Two of these close the ends of a tool trolley, 6,000 a year, and keep it from leaning sideways. Each stands 680 mm high between two corner posts, flush with their outside; the posts offer lips 11 mm deep, 130.5 mm either side of the panel's centreline. At the foot, the floor sheet begins 19.5 mm in from the outside face. At the top, a worktop rests on the panel and is held by two M5 screws from above, 21.5 mm in from the outside face and 82.5 mm either side of the centreline. A loaded trolley tips at a sideways push of 200 N or less at the top, shared by both ends, so no greater steady racking load can arise. Use is indoors, with damp floors.

Racking hardly loads a full sheet: 100 N over 261 x 0.76 mm is 0.5 MPa in shear. The gauge can therefore be thin, and I choose 0.76 mm DC01, laser cut, folded on four sides and powder coated.

The side flanges are 11 mm deep to match the posts' lips, giving a spot-weld lap along nearly the whole height. Top and bottom ledges are 35 mm deep. The lower one reaches 15.5 mm over the floor sheet for welding, and the upper one leaves room round the worktop screws.

Two 7 mm holes in the upper ledge take M5 weld nuts, since 0.76 mm of sheet is too thin to hold a thread.

All four corners are notched open with small gaps, so plain press-brake folds are enough.

CAD program (OpenSCAD, mm):

```openscad
// End panel, lying with its outside face on z = 0, centred in x and y; its height runs along x, with the top at +x.

$fn = 96;

THIN = 0.76;
LENGTH = 635;
HEIGHT = 800;
TOP_H = 22;
OVERHANG = 4;
TOP_LAP = 2;
RIB_PITCH = 55;
TOP_SCREWS = [292, 1.5 * RIB_PITCH];  // from the trolley's centre: lengthways, sideways
END_X = LENGTH / 2 - OVERHANG;
FLOOR_Z = 100;
TOP_Z = HEIGHT - TOP_H + TOP_LAP;
BODY_H = TOP_Z - FLOOR_Z;
PANEL_W = 261;
PANEL_SIDE = 11;
PANEL_LEDGE = 35;
CORNER_GAP = 0.3;
M5_WELD = 7;
eps = 0.01;

// Rectangle standing on y = 0, with its two lower corners rounded.
module round_bottomed(width, height, r) {
    hull() {
        for (s = [-1, 1])
            translate([s * (width / 2 - r), r])
                circle(r);
        translate([-width / 2, r])
            square([width, height - r]);
    }
}

// Section of a folded sheet, with outside radii of 2 * t.
module channel(width, height, t) {
    difference() {
        round_bottomed(width, height, 2 * t);
        translate([0, t])
            round_bottomed(width - 2 * t, height, t);
    }
}

function flange_length(outside, t, gap = CORNER_GAP) = outside - 4 * t - 2 * gap;

// A tray with open corners, from the [width, height] of its sections in XZ and YZ.
module tray(across_x, across_y, t, gap = CORNER_GAP) {
    length = across_x[0];
    width = across_y[0];

    // floor
    translate([-length / 2 + 2 * t, -width / 2 + 2 * t, 0])
        cube([length - 4 * t, width - 4 * t, t]);

    // ends
    rotate([90, 0, 0])
        linear_extrude(height = flange_length(width, t, gap), center = true)
            channel(across_x[0], across_x[1], t);

    // sides
    rotate([90, 0, 90])
        linear_extrude(height = flange_length(length, t, gap), center = true)
            channel(across_y[0], across_y[1], t);
}

END_PANEL = [[BODY_H, PANEL_LEDGE], [PANEL_W, PANEL_SIDE]];

module screw_holes() {
    for (s = [1, -1])
        translate([BODY_H / 2 - 2 * THIN, s * TOP_SCREWS[1], END_X - TOP_SCREWS[0]])
            rotate([0, 90, 0])
                cylinder(h = 2 * THIN + eps, d = M5_WELD);
}

difference() {
    tray(END_PANEL[0], END_PANEL[1], THIN);
    screw_holes();
}
```
